- Job: holds the two side plates of a bench welding positioner parallel and at their distance. Three are used, all alike, so 1,800 a year.
- Plates: 4 mm steel, inner faces 195 mm apart, with a 9 mm hole at each end of the rod for an M8 x 20 cap screw. One screw has no washer under its head.
- Side load: at one of the three places, six 1 mm steel plates hook over the rod within 10 mm of its right end. Their eyes are cut to suit it. Together they pull sideways with up to 5 kN.
- Room: a motor swings past that rod, so it must stay inside a 25 mm circle.
- Indoors, with grinding dust.

The length is what matters here: it sets the gap between the plates, so both ends are faced to 195 mm. Tube would need welded plugs for the screws. Solid S235 bright bar needs only facing and tapping, and its drawn surface is true enough for the hooked plates to sit on.

At 20 mm the rod stays inside the 25 mm circle and keeps 6 mm of wall round an M8 thread. The side pull acts about 5 mm from the plate: 5,000 N × 5 mm / 765 mm³ = 33 MPa at the threaded end, so mild steel is ample.

The screw without a washer reaches 16 mm in. The thread is therefore 18 mm deep, with the drill three pitches deeper for the tap's lead. Both rims have a 0.5 mm chamfer.

CAD program (FreeCAD, mm):

```python
"""Tie rod."""

import FreeCAD as App
import Part
from FreeCAD import Vector

PITCH = {3: 0.5, 4: 0.7, 5: 0.8, 6: 1, 8: 1.25, 10: 1.5}  # ISO 261 coarse
TAP_DRILL = {3: 2.5, 4: 3.3, 5: 4.2, 6: 5, 8: 6.8, 10: 8.5}
EDGE = 0.5  # chamfer of turned edges, and lead-in of fits
ROD_D, ROD_L, ROD_SCREW, ROD_THREAD = 20, 195, 8, 18
Z = Vector(0, 0, 1)


def tapped(shape, at, z, size, depth, spare=3):
    """A blind thread down from a place whose z axis points along z, drilled some pitches deeper."""
    thread = Part.makeCylinder(size / 2, depth, at, -z)
    drill = Part.makeCylinder(TAP_DRILL[size] / 2, depth + spare * PITCH[size], at, -z)
    return shape.cut(thread).cut(drill)


rod = Part.makeCylinder(ROD_D / 2, ROD_L)
rod = rod.makeChamfer(EDGE, [e for e in rod.Edges if isinstance(e.Curve, Part.Circle)])
for at, z in ((Vector(0, 0, ROD_L), Z), (Vector(0, 0, 0), -Z)):
    rod = tapped(rod, at, z, ROD_SCREW, ROD_THREAD)

result = rod
Part.show(result)
```
